The last gear of a model servo carries the arm and turns the position sensor. Heights are above the case's base, mm; -10 to 50 °C.

A 7-tooth pinion (module 0.4, 25 degrees, shift +0.3) drives it from 5.98 away, z 18.2 to 22.7. Another gear ends beneath it at z 18.37. The cover allows a radius of 4.96 and has a 4.06 bore from z 22.8 to 24.7, in a bush 5.2 across. Round the bush runs a groove, 7.6 across, up to z 24.0, open over 210 degrees between stops; travel must be 160.

The sensor's 1.2 shaft comes up the axis to z 21.6, with a flat 0.35 off centre from z 19.4; at mid-travel the flat faces the middle of the groove's 210 degrees. The arm has 40 serrations, 3.95 over 3.65, from z 25.0, and seats at z 27.6; its 1.7×5 screw bears at z 28.2.

Stall is 0.118 N m, with 10 N sideways at the arm. 200,000 a year.

One injection moulding combines gear, journal, stop and spline, so no joint lies between the teeth and the spline. Stall puts 0.118 / 0.0046 = 26 N on a tooth. I use acetal, 23 teeth and a 4.2 mm face.

The journal is 4.0 mm, with 0.06 mm of play in the bush. A collar just above the teeth meets the bush's end after 0.1 mm when the arm is pulled. Outside the bush, a lug 50 degrees wide turns in the groove: 210 - 50 leaves the 160 degrees.

The sensor's socket is 0.04 mm tight, so the feedback has no play. The D-shaped part carries the turn, and the floor seats on the shaft's tip. From the top, a 1.4 mm pilot takes the arm screw, with 1 mm of solid material left between the two holes.

A ring is cored 2.8 mm deep from below to even the walls, and a shallow step round it sinks the gate. The spline's end is chamfered to lead the arm on.

The part in build123d (millimetres):

```python
"""Output gear. Its underside is z = 0 here, which is 18.4 above the case's base."""

import collections
import math
from build123d import *

DRAFT = 0.5
SLOPE = math.tan(math.radians(DRAFT))
TOWER_Z = 23.5
WALL = 0.7
LEAD_IN = 0.15
PRESS = 0.04
LIP_GAP = 0.1
WELL_Z = 13.8
BUSH_D = 5.2
STOP_RING_D = 7.6
Stage = collections.namedtuple("Stage", "module pinion wheel shift pinion_addendum wheel_addendum thinning")
STAGES = [Stage(0.2, 8, 31, 0.4, 0.82, 1.16, 0.13), Stage(0.25, 10, 38, 0.4, 0.92, 1.15, 0.06),
          Stage(0.25, 12, 36, 0.3, 0.97, 1.06, 0.06), Stage(0.4, 7, 23, 0.3, 0.91, 0.99, 0.04)]
PRESSURE_ANGLE, ROOT_GAP, ROOT_ROUND = 25, 0.22, 0.25  # the last two in modules
END_PLAY = 0.1
WHEEL_GAP = 0.2
FACE_W = [0.7, 1.1, 2.05, 4.2]
GEAR_Z = [WELL_Z + LEAD_IN + sum(FACE_W[:k]) + k * WHEEL_GAP for k in range(4)]  # undersides of gears 1 to 3 and of the output gear
GEAR_TOP = TOWER_Z - WALL - END_PLAY
DIMPLE_DEPTH = 0.35
SPLINE_D, SPLINE_ROOT_D, SPLINE_TEETH, SPLINE_Z = 3.95, 3.65, 40, 27.6
JOURNAL_D = 4.0
JOURNAL_Z = 24.8
RECESS_D, HUB_CORE_D, RECESS_DEPTH = 5.4, 3.2, 2.8  # coring under the output gear
GATE_STEP_D = 7.2  # the sunk ring round it that takes the gate
LUG_ARC = 50
LUG_H = 1.2
ARM_PILOT_D = 1.4
ARM_PILOT_DEPTH = 5.0
POT_SHAFT_D, POT_FLAT, POT_FLAT_Z, POT_SHAFT_Z = 1.2, 0.35, 19.4, 21.6
UP = (Align.CENTER, Align.CENTER, Align.MIN)


def polar(radius, degrees):
    return radius * math.cos(math.radians(degrees)), radius * math.sin(math.radians(degrees))


def above(z):
    return Plane.XY.offset(z)


def below(z):
    return Plane((0, 0, z), x_dir=(1, 0, 0), z_dir=(0, 0, -1))


def post(place, radius, z0, z1):
    """A round post or core pin with draft: it has that radius at z0 and narrows toward z1."""
    with BuildPart() as body:
        with Locations(above(z0) if z1 > z0 else below(z0)):
            with Locations((place[0], place[1] if z1 > z0 else -place[1])):
                Cone(radius, radius - SLOPE * abs(z1 - z0), abs(z1 - z0), align=UP)
    return body.part


def mouth(place, diameter, z, way, size=LEAD_IN):
    """The lead-in of a hole that starts at z and runs up (1) or down (-1)."""
    with BuildPart() as body:
        with Locations(Plane((*place, z), z_dir=(0, 0, way))):
            Cone(diameter / 2 + size, diameter / 2 - size, 2 * size, align=UP)
    return body.part


def teeth(plane, stage, count, shift, addendum, mate_addendum):
    """An involute gear's outline, with one tooth on +x. The roots are fully round, and no deeper than the mate needs."""
    module, angle = stage.module, math.radians(PRESSURE_ANGLE)
    pitch_r = module * count / 2
    base_r, root_r, tip_r = pitch_r * math.cos(angle), pitch_r + module * (shift - mate_addendum - ROOT_GAP), pitch_r + module * (shift + addendum)
    round_r = root_r + module * ROOT_ROUND
    foot_r = max(base_r, round_r)

    def half_tooth(radius):
        roll = math.acos(min(1, base_r / radius))
        return math.degrees((math.pi / 2 + 2 * shift * math.tan(angle) - stage.thinning) / count + math.tan(angle) - angle - math.tan(roll) + roll)

    flank = [foot_r + (tip_r - foot_r) * share for share in (0, 0.2, 0.55, 1)]
    pitch, foot, tip = 360 / count, half_tooth(foot_r), half_tooth(tip_r)
    with BuildSketch(plane) as outline:
        with BuildLine():
            for centre in (k * pitch for k in range(count)):
                for side in (-1, 1):
                    Spline(*[polar(radius, centre + side * half_tooth(radius)) for radius in flank])
                    if round_r < foot_r:
                        Line(polar(round_r, centre + side * foot), polar(foot_r, centre + side * foot))
                Line(polar(tip_r, centre - tip), polar(tip_r, centre + tip))
                ThreePointArc(polar(round_r, centre + foot), polar(root_r, centre + pitch / 2), polar(round_r, centre + pitch - foot))
        make_face()
    return outline.sketch


def wheel_teeth(number):
    stage = STAGES[number]
    return teeth(Plane.XY, stage, stage.wheel, -stage.shift, stage.wheel_addendum, stage.pinion_addendum)


def sector(z, radius, arc):
    """A slice of a disc about the output, even about +x."""
    with BuildSketch(above(z)) as outline:
        with BuildLine():
            Polyline(polar(radius, -arc / 2), (0, 0), polar(radius, arc / 2))
            ThreePointArc(polar(radius, arc / 2), (radius, 0), polar(radius, -arc / 2))
        make_face()
    return outline.sketch


def spline(z, play=0.0):
    """The serration that carries the arm."""
    pitch = 360 / SPLINE_TEETH
    tooth = [(SPLINE_ROOT_D, -0.42), (SPLINE_D, -0.12), (SPLINE_D, 0.12), (SPLINE_ROOT_D, 0.42)]
    with BuildSketch(above(z)) as outline:
        Polygon(*[polar((d + play) / 2, (k + share) * pitch) for k in range(SPLINE_TEETH) for d, share in tooth], align=None)
    return outline.sketch


def shaft_flat(z, play=0.0):
    """The D-shaped tip of the potentiometer's shaft."""
    with BuildSketch(above(z)) as outline:
        Circle((POT_SHAFT_D + play) / 2)
        split(bisect_by=Plane.YZ.offset(POT_FLAT + play / 2), keep=Keep.BOTTOM)
    return outline.sketch


base = GEAR_Z[3]
with BuildPart() as gear:
    extrude(wheel_teeth(3), amount=FACE_W[3])
    with BuildSketch(above(FACE_W[3])):  # thrust collar, against the end of the bush
        Circle(BUSH_D / 2 - LIP_GAP / 2)
    extrude(amount=GEAR_TOP - base - FACE_W[3])
    Cylinder(JOURNAL_D / 2, JOURNAL_Z - base, align=UP)
    extrude(spline(JOURNAL_Z - base), amount=SPLINE_Z - JOURNAL_Z)
    with BuildSketch(Plane.XZ):  # lead-in for the arm
        Polygon((SPLINE_D / 2 - 2 * LEAD_IN, SPLINE_Z - base), (SPLINE_D, SPLINE_Z - base), (SPLINE_D, SPLINE_Z - base - SPLINE_D / 2 - 2 * LEAD_IN), align=None)
    revolve(axis=Axis.Z, mode=Mode.SUBTRACT)
    with BuildSketch(above(FACE_W[3])):  # stop lug, outside the bush
        add(sector(0, STOP_RING_D / 2 - LIP_GAP, LUG_ARC))
        Circle(BUSH_D / 2 + LIP_GAP, mode=Mode.SUBTRACT)
    extrude(amount=LUG_H, dir=(0, 0, 1))
    for diameter, depth in ((RECESS_D, RECESS_DEPTH), (GATE_STEP_D, DIMPLE_DEPTH)):  # cored from below, to even the walls and to sink the gate
        with BuildSketch():
            Circle(diameter / 2)
            Circle(HUB_CORE_D / 2, mode=Mode.SUBTRACT)
        extrude(amount=depth, mode=Mode.SUBTRACT)
    # The socket is tight, so that the feedback has no play; its floor seats on the shaft's tip
    Cylinder((POT_SHAFT_D - PRESS) / 2, POT_FLAT_Z + 2 * LEAD_IN - base, align=UP, mode=Mode.SUBTRACT)
    extrude(shaft_flat(0, -PRESS), amount=POT_SHAFT_Z - base, mode=Mode.SUBTRACT)
    add(mouth((0, 0), POT_SHAFT_D - PRESS, 0, 1), mode=Mode.SUBTRACT)
    add(post((0, 0), ARM_PILOT_D / 2, SPLINE_Z - base, SPLINE_Z - base - ARM_PILOT_DEPTH), mode=Mode.SUBTRACT)
    add(mouth((0, 0), ARM_PILOT_D, SPLINE_Z - base, -1), mode=Mode.SUBTRACT)

result = gear.part
```
